- This is the finger grip of a small clamping screw on a heated block.
- It is pressed onto the screw's knurled boss, 10.08 mm across and 1.7 mm high, which stands on a flat metal rim 16 mm across. It must sit flat on that rim.
- Torque by finger: up to 0.3 N·m, both ways.
- The rim may reach 55 °C. The grip is touched in use, and may reach 55 °C if it is metal or 70 °C if it is plastic.
- Fingers should meet the grip before the metal rim.
- Disinfectant wipes, daily. UV-C lamps (275 nm) over the heads also shine on the grip when they disinfect the chamber.
- Yearly need: 900.

At 900 a year a mould isn't worth its price for so plain a disc, so I turn it from acetal bar. Acetal insulates, takes the wipes and is still stiff enough at 55 °C. The bar must be black: natural acetal chalks and cracks under UV-C, and carbon black slows that and keeps it to the surface.

The outside is 16.5 mm, a quarter of a millimetre proud of the metal rim all round, so fingers land on plastic. The recess is 10.0 mm across for the 10.08 mm boss. That stretches the ring by 0.8 %, which acetal bears, and the knurl bites in to carry the torque if the fit relaxes with heat.

I make the recess 1.8 mm deep, 0.1 mm more than the boss is high, so the knob seats on the rim and not on the boss. With 2.5 mm of total thickness, 0.7 mm is left over the boss as a closed face. The outer edge has a 0.5 mm chamfer for the fingers.

CAD program (CadQuery, mm):

```python
"""Lock knob."""

import cadquery as cq

KNOB_D = 16.5
KNOB_T = 2.5
KNOB_SEAT = (10, 1.8)

r, seat, deep = KNOB_D / 2, KNOB_SEAT[0] / 2, KNOB_SEAT[1]
knob = (
    cq.Workplane("XY")
    .circle(r)
    .extrude(KNOB_T)
    .faces(">Z")
    .edges()
    .chamfer(0.5)
    .cut(cq.Workplane("XY").circle(seat).extrude(deep))
)

result = knob
```
